A removable waste box stands in a shallow hollow of a work deck. The hollow needs a floor that no spilt liquid can pass.

Datum: centre of the deck opening, at the deck's underside.
- The deck is stainless 304, 1.5 mm thick. Its opening is 108.6 x 68.6 mm with 6 mm corners.
- The box's step hangs 1.2 mm into the opening, and its rim rests on the deck.
- Free room under the deck: 67 mm to each side (nuts on the level sensors), 64 mm to the front (wall of a well), 6.5 mm down (level sensors).
- Load: only liquid that runs into the hollow; corrosive salt solutions.
- Joined to the deck for good and tight all round.
- 60 a year.

This is a patch under a hole, so a flat laser-cut blank does it. It is the deck's own material, stainless 304, so that the weld joins like to like and the two are passivated together.

The blank is 118 x 78 mm, which laps the opening by 4.7 mm on every side. That gives a ledge for the fillet weld along the plate's edge and lets the plate be placed by eye. The corners are rounded to 9 mm so that the bead runs round without stopping.

That bead alone would leave the 4.7 mm lap open to the hollow. Salt solution would creep in there, could not be rinsed out, and in time would eat through 304. So a second bead runs all round the opening's edge, inside the hollow. It is welded first, while the lap's air can still escape at the plate's edge, and is kept flat, with legs of 1 mm at most. With both beads tight, neither salt solution nor the passivating acid gets into the lap.

The lower edge of the box's step hangs 0.3 mm above the plate, so with the box pushed to one side it would foul the inner bead by 0.7 mm. The box's designer is asked for a 0.8 mm chamfer there. It clears the bead by 0.1 mm, and leaves 0.4 mm of the step's side upright to locate the box.

The thickness is 1.5 mm, equal to the deck, so both edges take the same welding heat. Strength does not matter: the box hangs on its rim, and its step ends 0.3 mm above the plate. The plate lies against the underside, so the hollow is exactly as deep as the deck is thick.

The part in FreeCAD (millimetres):

```python
"""Waste plate. Welded tight under the deck, it is the floor of the hollow that locates the waste box.
One bead runs round the deck's opening, inside the hollow, and a second one round the plate's edge; neither is drawn.
Its underside lies on z = 0; its top, at z = 1.5, meets the deck's underside, where the brief has its datum"""

import FreeCAD as App
import Part
from FreeCAD import Vector

PLATE = 1.5
WASTE_L = 114
WASTE_W = 74
WASTE_R = 9
WASTE_LAP = 2
wide = WASTE_L + 2 * WASTE_LAP
high = WASTE_W + 2 * WASTE_LAP
t = PLATE
corner = WASTE_R

plate = Part.makeBox(wide, high, t, Vector(-wide / 2, -high / 2, 0))
upright = [e for e in plate.Edges if e.BoundBox.ZLength > t / 2]
plate = plate.makeFillet(corner, upright)

result = plate
Part.show(result)
```
